This upright closes the undriven end of a torch slide and goes on last, pushed along the base in +x onto two fixed 16 h6 shafts. Take x from its mid-plane and z from its foot. The shafts lie at y ±42.5, z 22 and end at x -7.5; each has a shallow groove, 5.5 mm wide, at x -0.5. A 16 mm screw turns at y 0, z 22, in a flange bearing seated at x -7.5. The bearing has a 27 H7 mouth and two M6 bolts 48 mm apart on a level line, reaching 10.5 mm in. In the base are two 5 mm pins at y ±35, 7 mm proud, and M6 threads at y ±57, all at x 0. The carriage comes to x +10.5, and with failed switches hits the plate with 1.1 kN at z 22. Height is limited to 42 mm and width to 132 mm. Yearly need: 100.

The plate has to slide into place and still end up in line. Its pin seats are therefore slots, open and flared toward +x, which stop on the pins. One is 5.02 mm wide and guides; the other is 1 mm wider and takes up pitch error.

It is milled from aluminium 6061-T6, 15 x 127 x 41.5 mm, and anodised. A 26.98 mm spigot, 1.5 mm high, centres the bearing, since bolts in clearance holes cannot. Spigot and shaft bores are finished in one set-up, so screw and shafts stay parallel.

M5 threads from the top let set screws press into the shaft grooves. Two counterbored holes take the M6 screws to the base.

The open slots don't resist a hit from the carriage; friction does. Two M6 screws at 8 N m clamp with 2 x 8 / (0.2 x 0.006) = 13 kN, which holds 2 kN at a friction coefficient of 0.15, against 1.1 kN.

The model, in OpenSCAD:

```openscad
// End plate. At the far end. It slides along the base onto the shafts, until the ends of its slots meet the dowels.

$fn = 96;
eps = 0.01;

AXIS_Z = 32;  // height of the screw and of both shafts over the underside of the base
SHAFT_SPAN = 85;
EDGE = 0.3;  // broken edges
LEAD_IN = 0.5;  // chamfer at bores and shaft ends
CORNER_R = 0.5;  // corners of base and end plates
BASE_T = 10;
M6 = 6;
M6_CLEAR = 6.6;  // ISO 273 medium
M5 = 5;
PLATE_T = 15;
PLATE_W = 127;
PLATE_H = 41.5;
PLATE_AXIS = AXIS_Z - BASE_T;
CAP_SPAN = 114;
CAP_BORE_D = 11;
CAP_BORE_DEPTH = 5.8;  // takes an ISO 4762 M6 head, and keeps the screw's tip inside the base
SCREW_CLEAR = 18;  // the ball screw's way through plates and carriage
DOWEL_SPAN = 70;
DOWEL_SLIP_D = 5.02;
DOWEL_SLIP_DEPTH = 8.5;  // F7 in the plate
DOWEL_SLOT = 1;  // one of the two seats is so much wider across the slide, which takes up the pins' pitch error
SPIGOT_H = 1.5;
SPIGOT_PLAY = 0.02;  // centres the bearing's housing, and is cut in one setting with the shaft bores
SHAFT_D = 16;
UNIT_BOLT_SPAN = 48;
UNIT_MOUTH_D = 27;  // ordered bored H7, true to the insert's seat

face = PLATE_T / 2;

function pair(span) = [-span / 2, span / 2];

// A place whose z axis lies along the slide (way: toward the input or away).
module along(x, y = 0, way = 1, z = AXIS_Z) {
    translate([x, y, z]) rotate([0, 90 * way, 0]) children();
}

// A through bore that rises from z = 0, chamfered at both mouths.
module bore(d, length, edge) {
    r = d / 2;
    rotate_extrude()
        polygon([
            [0, -eps], [r + edge + eps, -eps], [r, edge],
            [r, length - edge], [r + edge + eps, length + eps], [0, length + eps]
        ]);
}

// A hole that goes down from z = 0, chamfered at its mouth.
module countersunk_hole(d, depth, edge) {
    r = d / 2;
    rotate_extrude()
        polygon([[0, -depth], [r, -depth], [r, -edge], [r + edge + eps, eps], [0, eps]]);
}

// The plate's block, with rounded corners and broken edges.
module block() {
    module slab(thickness, inset)
        translate([0, 0, PLATE_H / 2])
            rotate([90, 0, 90])
                linear_extrude(thickness, center = true)
                    offset(r = CORNER_R - inset)
                        square([PLATE_W - 2 * CORNER_R, PLATE_H - 2 * CORNER_R], center = true);

    hull() {
        slab(PLATE_T - 2 * EDGE, 0);
        slab(PLATE_T, EDGE);
    }
}

module spigot() {
    r = (UNIT_MOUTH_D - SPIGOT_PLAY) / 2;
    sunk = 1;  // overlap with the block
    along(-face + sunk, 0, -1, PLATE_AXIS)
        hull() {
            cylinder(h = sunk + SPIGOT_H - EDGE, r = r);
            cylinder(h = sunk + SPIGOT_H, r = r - EDGE);
        }
}

// The plate before its shaft bores and dowel slots. It stands on z = 0, and carries its bearing on the -x face.
module plate_body() {
    difference() {
        union() {
            block();
            spigot();
        }
        along(-face - SPIGOT_H, 0, 1, PLATE_AXIS)
            bore(SCREW_CLEAR, PLATE_T + SPIGOT_H, LEAD_IN);
        for (y = pair(UNIT_BOLT_SPAN))
            along(-face, y, 1, PLATE_AXIS)
                bore(M6, PLATE_T, EDGE);  // tapped M6 for the bearing bolts
        for (y = pair(CAP_SPAN)) {
            translate([0, y, -eps])
                cylinder(h = PLATE_H, d = M6_CLEAR);
            translate([0, y, PLATE_H])
                countersunk_hole(CAP_BORE_D, CAP_BORE_DEPTH, EDGE);
        }
        for (y = pair(SHAFT_SPAN))
            translate([0, y, PLATE_H])
                countersunk_hole(M5, PLATE_H - PLATE_AXIS, EDGE);  // tapped M5 for the set screws
    }
}

// A dowel slot, open and flared toward the inner face.
module dowel_slot(y, wider) {
    width = DOWEL_SLIP_D + wider;
    flare = width / 2 + LEAD_IN;
    translate([0, y, -eps])
        linear_extrude(DOWEL_SLIP_DEPTH + eps) {
            hull() {
                translate([wider / 2, 0]) circle(d = width);
                translate([face, 0]) circle(d = width);
            }
            polygon([[face - flare, 0], [face + eps, -flare - eps], [face + eps, flare + eps]]);
        }
}

difference() {
    plate_body();
    for (y = pair(SHAFT_SPAN))
        along(-face, y, 1, PLATE_AXIS)
            bore(SHAFT_D, PLATE_T, LEAD_IN);
    dowel_slot(-DOWEL_SPAN / 2, 0);
    dowel_slot(DOWEL_SPAN / 2, DOWEL_SLOT);
}
```
